- Seals the joint between the back of an electrical box and the outlet of a busway, against IP40, indoors.
- The outlet's rim is 140 mm wide. When the box is bolted home, 8 mm remains between rim and box.
- Datum: a point on the box's upright centre line. The seal must surround a rectangular spout 110 wide x 68 high, centred 105 above; a 16 mm pin, 30 to the left; and a slot 10 wide, 42 to the right, from 30 below to 44 above.
- Screw heads of 10 mm stand outside it, 78 mm to each side, at 80 and 130 above.
- It stays with the box when that is taken down.
- One a box, 600 a year.

One frame around spout, pin and slot is simpler than three seals, and it follows the rim. It is closed-cell foam, cut with a steel-rule die, which suits a flat shape with only two outlines. One face is glued to the back of the box: the frame is loose around the spout, so nothing else would keep it there when the box is taken down.

The outside is 140 x 205 mm: the full width of the rim, and 3 mm short of the screw heads. The opening is 114 x 179 mm. That leaves 2 mm beside the spout, 3 above it and 7 below the slot, so nothing that moves or enters rubs on the foam. The band between is 13 mm wide.

Free thickness is 12 mm. Squeezed to 8 it gives up a third, enough to follow an uneven rim without crushing the cells. The corners are rounded, 8 mm outside and 3 inside, so that they don't tear when the frame is handled.

CAD program (build123d, mm):

```python
"""Stab gasket."""

from build123d import *

STAB_GASKET_T = 12
STRAP_Z = 105
CUT = Mode.SUBTRACT


def outline(points, radius=0):
    with BuildSketch() as shape:
        Polygon(*points, align=None)
        if radius:
            fillet(shape.vertices(), radius)
    return shape.sketch


def rect(x0, y0, x1, y1, radius=0):
    return outline([(x0, y0), (x1, y0), (x1, y1), (x0, y1)], radius)


with BuildPart() as gasket:
    with BuildSketch(Plane.XZ):
        add(rect(-70, -50, 70, STRAP_Z + 50, 8))
        add(rect(-57, -37, 57, STRAP_Z + 37, 3), mode=CUT)
    extrude(amount=-STAB_GASKET_T)

result = gasket.part
```
